- Carries a belt grinder's motor on a swinging seat that tensions the belt.
- Datum: motor axis and shaft shoulder. Distances run from the shoulder toward the motor.
- Motor: IEC 100L, 28 kg. Its feet cover 44 to 220 mm and reach 100 above and below the axis. M10 bolts at 63 and 203, 80 above and below. Each foot needs a screw adjustment to square the shaft.
- Motor side: two hinge lugs, 20 wide and 50 high, at 37 to 57 and 158 to 178. The hinge axis lies 127 below the motor's.
- Other side: two tensioner cheeks, 8 thick, at 58 to 66 and 106 to 114.
- Load: the belt pulls with 500 N, 93 mm outside the shoulder, toward the seat. The tensioner pushes back with 270 N at 86.
- A twisted seat makes the belt run off.
- Grit, vibration. 400 a year.

Twist decides the thickness here. The belt pulls far outside the motor's feet, so about 500 x 223 - 270 x 44 = 100 N m turns the plate about its upright middle line, and the lugs at the bottom have to hold it. In 10 mm plate 184 mm wide that is 3 x 100,000 / (184 x 10²) = 16 MPa. A 6 mm plate would twist 4.6 times as far and upset the belt's tracking.

I laser-cut the plate from S235 and weld lugs and cheeks to it. The threads are cut afterwards, so that welding doesn't pull them out of place.

The plate is 245 mm high. It covers the feet completely and runs on 38 mm below them to meet the lugs.

Four M10 threads take the motor, with 10 / 1.5 = 6.7 turns each. The belt lifts the far pair of bolts with 500 x 156 / 140 = 557 N. Next to each bolt, 12 mm toward the shoulder and 13 mm up, an M8 thread takes a jack screw that bears on the foot.

The part in FreeCAD (millimetres):

```python
"""Seat plate.

x = 0 is the belt's middle, 93 outside the shaft's shoulder, and the motor lies toward -x.
z = 0 is 162 below the motor's axis. The motor's feet stand on the face y = 10.
"""

import FreeCAD as App
import Part
from FreeCAD import Vector

MOTOR_X, MOTOR_Z = -93, 162  # shaft shoulder, axis
MOTOR_A = 160
MOTOR_B = 140
MOTOR_C = 63
SEAT_X = (-315, -131)
SEAT_Z = (24, 269)
SEAT_T = 10
MOTOR_BOLTS = [(MOTOR_X - MOTOR_C - b, MOTOR_Z + a) for b in (0, MOTOR_B) for a in (-MOTOR_A / 2, MOTOR_A / 2)]
JACK_SCREWS = [(x + 12, z + 13) for x, z in MOTOR_BOLTS]


def holes(d, places):
    """Cylinders along y, right through the plate, at places (x, z)."""
    return [Part.makeCylinder(d / 2, SEAT_T + 2, Vector(x, -1, z), Vector(0, 1, 0)) for x, z in places]


plate = Part.makeBox(SEAT_X[1] - SEAT_X[0], SEAT_T, SEAT_Z[1] - SEAT_Z[0], Vector(SEAT_X[0], 0, SEAT_Z[0]))
corners = [e for e in plate.Edges if abs(e.BoundBox.YLength - SEAT_T) < 0.01]
plate = plate.makeFillet(1, corners)
plate = plate.cut(holes(10, MOTOR_BOLTS))  # IEC 100L base
plate = plate.cut(holes(8, JACK_SCREWS))

result = plate
Part.show(result)
```
